Datum: the tilt axis, and the upright's outer face, where bearing and gearbox seat.

- Job: carry one end of a tilting cradle and hold its gearbox at the right centre distance.
- Bearing: 108 mm square flange, four M10 screws on an 83 mm square. A centring ring, 76.16 mm across, enters the upright by 3 mm.
- Gearbox: axis 140.2 mm behind and 150.3 mm below the datum; pilot 110 mm, flange 160 mm with four tapped M8 holes on a 130 mm circle.
- A toothed sector turns 23 mm inboard of the outer face.
- The cradle is lowered in with its 45 mm trunnion necks fitted; the sector must enter mesh with the pinion.
- Foot: welded to a runner 574 mm below the axis. The runner's inner side lies 15 mm inboard of the outer face.
- Loads: 1.5 kN of weight, 3.5 kN at the gear teeth.
- 60 a year.

Gear centres decide this part. One S235 plate, cut by laser, lets the seats for centring ring and gearbox be milled in one set-up, so the 205.5 mm between them doesn't depend on welding.

The plate is 20 mm thick, which leaves 3 mm to the sector. The M8 heads therefore sink into 9 mm counterbores on the inner face, with 11 mm of plate beneath them. The M10 bearing screws get thread through the full thickness.

A 46 mm slot opens upward from the tilt axis, so the cradle goes in with its trunnions already pressed home. The last 8 mm slant toward the pinion and lead the sector into mesh. The bearing, bolted over the slot, then takes the load.

The head is 120 mm wide round the 108 mm flange. The plate widens to a 344 mm foot, which gives a long weld on the runner.

CAD program (FreeCAD, mm):

```python
"""Near upright."""

import math
import FreeCAD as App
import Part
from FreeCAD import Vector

AXIS_Z = 664  # tilt axis above the floor
TUBE = 90
UPRIGHT_T = 20
HEAD = 60  # half the width of the head round the bearing
FOOT_FRONT, FOOT_REAR = 148, 492
KNEE_FRONT, KNEE_REAR = (146, 270 - AXIS_Z), (452, 362 - AXIS_Z)
SLOT_W, SLOT_JOG = 46, 8  # the trunnions are lowered through it and rest in its end; the jog leads the sector into mesh
MODULE = 3
SECTOR_TEETH = 120
PINION_TEETH = 17
CENTRES = MODULE * (SECTOR_TEETH + PINION_TEETH) / 2
PINION_BELOW = 47  # the pinion lies behind the tilt axis, so many degrees below it
PINION_Y, PINION_Z = CENTRES * math.cos(math.radians(PINION_BELOW)), -CENTRES * math.sin(math.radians(PINION_BELOW))
UCF_BOLTS = 83
UCF_RECESS_D = 76.2
RING_SUNK = 3
RING_CHAMFER = 0.5
BOX_PILOT = 110
BOX_PCD = 130
CLEAR = {5: 5.5, 6: 6.6, 8: 9, 10: 11}  # ISO 273 medium
COUNTERBORE = {5: (10, 5.5), 6: (11, 6.5), 8: (15, 9), 10: (18, 11)}
LEAD_IN = 0.8  # chamfer at the mouth of a milled bore


def polar(radius, angle):
    return radius * math.cos(math.radians(angle)), radius * math.sin(math.radians(angle))


def circle_of(diameter, count, start=0):
    return [polar(diameter / 2, start + 360 * k / count) for k in range(count)]


SLOT_KNEE = polar(SLOT_JOG, 180 - PINION_BELOW)


def slot_outline():
    """Round end on the tilt axis, the jog, then straight up and out of the head."""
    r = SLOT_W / 2
    knee = Vector(*SLOT_KNEE)
    side = 270 - PINION_BELOW  # square to the jog
    left, right = knee.x - r, knee.x + r
    top_right = Vector(right, 2 * HEAD, 0)
    end_right = Vector(right, math.sqrt(r**2 - right**2), 0)
    end_left = Vector(*polar(r, side))
    jog_left = knee + end_left
    knee_left = Vector(left, knee.y, 0)
    top_left = Vector(left, 2 * HEAD, 0)
    edges = [
        Part.LineSegment(top_right, end_right),
        Part.Arc(end_right, Vector(*polar(r, -45)), end_left),
        Part.LineSegment(end_left, jog_left),
        Part.Arc(jog_left, knee + Vector(*polar(r, (180 + side) / 2)), knee_left),
        Part.LineSegment(knee_left, top_left),
        Part.LineSegment(top_left, top_right),
    ]
    return Part.Face(Part.Wire([e.toShape() for e in edges]))


def upright_outline():
    """About the tilt axis; +X of the sketch is the machine's rear."""
    foot = TUBE - AXIS_Z
    points = [(FOOT_FRONT, foot), (FOOT_REAR, foot), KNEE_REAR, (HEAD, HEAD), (-HEAD, HEAD), (-HEAD, 4 - HEAD), KNEE_FRONT]
    return Part.Face(Part.makePolygon([Vector(x, y, 0) for x, y in points + points[:1]]))


UCF_HOLES = circle_of(UCF_BOLTS * math.sqrt(2), 4, 45)
BOX_HOLES = circle_of(BOX_PCD, 4, 45)

upright = upright_outline().extrude(Vector(0, 0, UPRIGHT_T))
cuts = [slot_outline().extrude(Vector(0, 0, UPRIGHT_T))]

for x, y in UCF_HOLES:
    cuts.append(Part.makeCylinder(10 / 2, UPRIGHT_T, Vector(x, y, 0)))  # M10

# seat of the centring ring
cuts.append(Part.makeCylinder(UCF_RECESS_D / 2, RING_SUNK))
cuts.append(Part.makeCone(UCF_RECESS_D / 2 + RING_CHAMFER, UCF_RECESS_D / 2, RING_CHAMFER))

# seat and screws of the gearbox's flange
pinion = Vector(PINION_Y, PINION_Z, 0)
cuts.append(Part.makeCylinder(BOX_PILOT / 2, UPRIGHT_T, pinion))
for x, y in BOX_HOLES:
    hole = pinion + Vector(x, y, 0)
    bore_d, bore_depth = COUNTERBORE[8]
    cuts.append(Part.makeCylinder(CLEAR[8] / 2, UPRIGHT_T, hole))
    cuts.append(Part.makeCylinder(bore_d / 2, bore_depth, hole + Vector(0, 0, UPRIGHT_T - bore_depth)))
cuts.append(Part.makeCone(BOX_PILOT / 2 + LEAD_IN, BOX_PILOT / 2, LEAD_IN, pinion))

for tool in cuts:
    upright = upright.cut(tool)

result = upright.removeSplitter()
Part.show(result)
```
